Two legs of a desk, front and rear, must be tied together near the floor by a bar whose axis is 102 mm up. The legs' axes are 634 mm apart. At that height each leg is round, 40.5 mm in diameter, and widens upward by 0.035 mm per millimetre. Each is bored toward the other for a bought beech tenon, 20 mm in diameter and 80 mm long, which reaches 5 mm past the leg's axis; the rest stands out for the bar. Someone may step on the middle with 1000 N. A vacuum cleaner's head, 65 mm high, has to pass beneath. The bar is in full view in a traditional room that turns dry and damp. With two in each desk, the yearly need is 600.

The step sets the middle of the bar. If the ends gave no help, 1000 N would bend it with 1000 × 0.594/4 = 148 Nm. In a 50 mm round that is 12 N/mm², easy for oak, and 77 mm stays clear beneath.

The ends taper to 36 mm, because anything thicker than the 40.5 mm leg would overhang it. They still leave 8 mm of oak round the tenon. The bar is turned, 612 mm from tip to tip.

Each end is then coped with a 41 mm cutter, tilted to follow the leg's taper, so that the shoulder fits it closely. The tips keep a land of about 1 mm, as sharp ones would break. The bores for the tenons are 20 mm in diameter and about 56 mm deep, with 1 mm to spare for glue.

Stiff joints could draw 74 Nm into each end, so the tenons need a load test.

CAD program (CadQuery, mm):

```python
"""Side stretcher. The origin is the middle of its axis, 102 mm above the floor; X runs from leg to leg, and Z is up."""

import cadquery as cq
from math import ceil, sqrt

DEPTH = 699
HEIGHT = 787
CASE_PROUD, PULL_REACH = 6, 34  # the case ahead of the legs' axes, and the pulls ahead of the case
X = cq.Vector(1, 0, 0)
Z = cq.Vector(0, 0, 1)
LEFT = -1
RIGHT = 1
HANDS = (LEFT, RIGHT)
SWELL_D, APEX_D = 50, 51
LEG_Y = (DEPTH - SWELL_D / 2 - CASE_PROUD - PULL_REACH) / 2
LEG_TOP_D = 40
FOOT_D = 37
SWELL_Z = 400
STRETCHER_END_D, COPE_LAND = 36, 1  # the ends are coped to the legs, and their tips keep a land
TENON_D, TENON_LENGTH, TENON_REACH = 20, 80, 5
STRETCHER_Z, BLEND = 102, 1800
PAD_H = 3
PANEL = 19
UNDER_TOP = HEIGHT - PANEL
GLUE_ROOM = 1


def bore(normal, point, d, depth):
    """A bore that goes down from a point on the face with this normal."""
    return cq.Workplane(cq.Plane(origin=point, normal=normal)).circle(d / 2).extrude(-depth)


def leg_r(z):
    """Radius of a leg on its upper or lower taper."""
    end_z, end_d = (UNDER_TOP, LEG_TOP_D) if z > SWELL_Z else (PAD_H, FOOT_D)
    return (APEX_D + (end_d - APEX_D) * (z - SWELL_Z) / (end_z - SWELL_Z)) / 2


def stretcher_profile():
    """Half section of a stretcher before its ends are coped."""
    end_r = STRETCHER_END_D / 2
    tip = LEG_Y - round(sqrt(leg_r(STRETCHER_Z) ** 2 - (end_r - COPE_LAND) ** 2))
    return (
        cq.Sketch()
        .polygon([(-tip, 0), (tip, 0), (tip, end_r), (0, APEX_D / 2), (-tip, end_r), (-tip, 0)])
        .vertices(">Y")
        .fillet(BLEND)
        .reset()
    )


def cope_bore(hand):
    """Middle, axis and diameter of the bore that copes one end of a stretcher; it leans with the leg's taper."""
    r = leg_r(STRETCHER_Z)
    d, taper = ceil(2 * r), leg_r(STRETCHER_Z + 1) - r
    return X * (hand * (LEG_Y - r + d / 2)), (Z - X * (hand * taper)).normalized(), d


stretcher = (
    cq.Workplane("XY")
    .placeSketch(stretcher_profile())
    .revolve(360, (0, 0, 0), (1, 0, 0))
)
for hand in HANDS:
    middle, up, d = cope_bore(hand)
    stretcher = stretcher.cut(bore(up, middle + up * (SWELL_D / 2), d, SWELL_D))
    stretcher = stretcher.cut(
        bore(X * hand, X * (hand * LEG_Y), TENON_D, TENON_LENGTH - TENON_REACH + GLUE_ROOM)
    )

result = stretcher
```
